- Stops three socket contacts from being pushed back out of a mains plug's head when the mating pins enter. A forward pull is taken by the head itself.
- Datum: the head's rear face, forward positive.
- Contacts at (0.8, -6.4), (0.8, 6.4) and (-1.5, 0) mm from the plug's axis. Each has a 5.2 mm flange whose back lies 1.3 mm forward, in a 5.4 mm well. Behind it a 3 mm crimp barrel reaches 4 mm back past the datum.
- The plug's shell has a recess behind the head, 19 x 33.5 mm with 6.5 mm corners and 1.2 mm deep. Its floor is a ledge round an opening of 17.9 x 31.5 mm. The shell is welded to the head afterwards.
- Wires run backward from the barrels.
- 230 V between poles, flame-retardant, -40 to 65 °C.
- 200,000 a year.

One plate can back all three contacts, and shell and head already clamp its edge, so it needs no fastening of its own. It is 1.2 mm thick and 18.6 x 33.1 mm, which leaves 0.2 mm all round in the recess.

Three sleeves stand 1.3 mm forward into the wells and meet the flanges' backs. They are 5.2 mm outside with a 3.2 mm hole, so a wall of 1 mm bears on each flange while the 3 mm crimp barrel passes through. A flange can't pass that hole. The plate therefore waits on the wires while the contacts are crimped, and then slides up.

Flame-retardant PA6 is tough enough for repeated mating and insulates the poles. The mould parts at the plate's back. One short edge has a flat 0.3 mm deep, where the gate's stub stays clear of the shell. The shell's ledge there is 0.8 mm wide under the plate, and 0.5 mm of it stays, more than the plate's 0.2 mm of play. Under a long edge the ledge is only 0.33 mm wide: the flat would leave 0.03 mm of it, and the pins' push could bend that edge back past the ledge.

The part in build123d (millimetres):

```python
"""AC contact retainer. Shut in between shell and head, its sleeves back the flanges against the push of the mate's pins.

z points forward along the plug's axis; the brief's datum, the head's rear face, lies at z = 56 (HEAD_BACK)."""

from math import radians, tan
from build123d import *

DRAFT = 1.5
BORE_DRAFT = 0.6
GATE_FLAT = 0.5
CONTACT_FLANGE = 1.2
FIT = 0.2
PLUG_BAND = 1.5
PLUG_SHOULDER = 58.5
PLUG_SECTION = (22, 36.5, 8)
AC_POLES = {"L": (0.8, -6.4), "N": (0.8, 6.4), "PE": (-1.5, 0)}
PLUG_STEP = 1.5
PLUG_LIP = 1
RETAINER_THICK = 1.2
AC_SEAT = 58.5
PLUG_SEAM = PLUG_SHOULDER - PLUG_BAND
HEAD_BACK = PLUG_SEAM - PLUG_LIP
SOCKET_FLANGE, SOCKET_CRIMP = 5.2, 3  # diameters of a contact's flange and crimp barrel
STANDING = (Align.CENTER, Align.CENTER, Align.MIN)


def lean(length, angle=DRAFT):
    return length * tan(radians(angle))


def gate_flat(wall, z, slope=0):
    """The plane of a flat that keeps a gate's stub off the wall at that y."""
    return Plane((0, wall - GATE_FLAT, z), z_dir=(0, 1, lean(slope, BORE_DRAFT)))


def plug_section(z, inset):
    width, high, corner = PLUG_SECTION
    with BuildSketch(Plane.XY.offset(z)) as outline:
        RectangleRounded(width - 2 * inset, high - 2 * inset, corner - inset)
    return outline.sketch


back, flange = HEAD_BACK - RETAINER_THICK, AC_SEAT - CONTACT_FLANGE
with BuildPart() as retainer:
    extrude(plug_section(back, PLUG_STEP + FIT), RETAINER_THICK)
    # The flat is on a short edge, where the shell's ledge is wide enough to spare it
    split(bisect_by=gate_flat(PLUG_SECTION[1] / 2 - PLUG_STEP, back), keep=Keep.BOTTOM)
    with Locations((0, 0, HEAD_BACK)), Locations(*AC_POLES.values()):
        Cylinder(SOCKET_FLANGE / 2, flange - HEAD_BACK, align=STANDING)
        Hole((SOCKET_CRIMP + FIT) / 2)

result = retainer.part
```
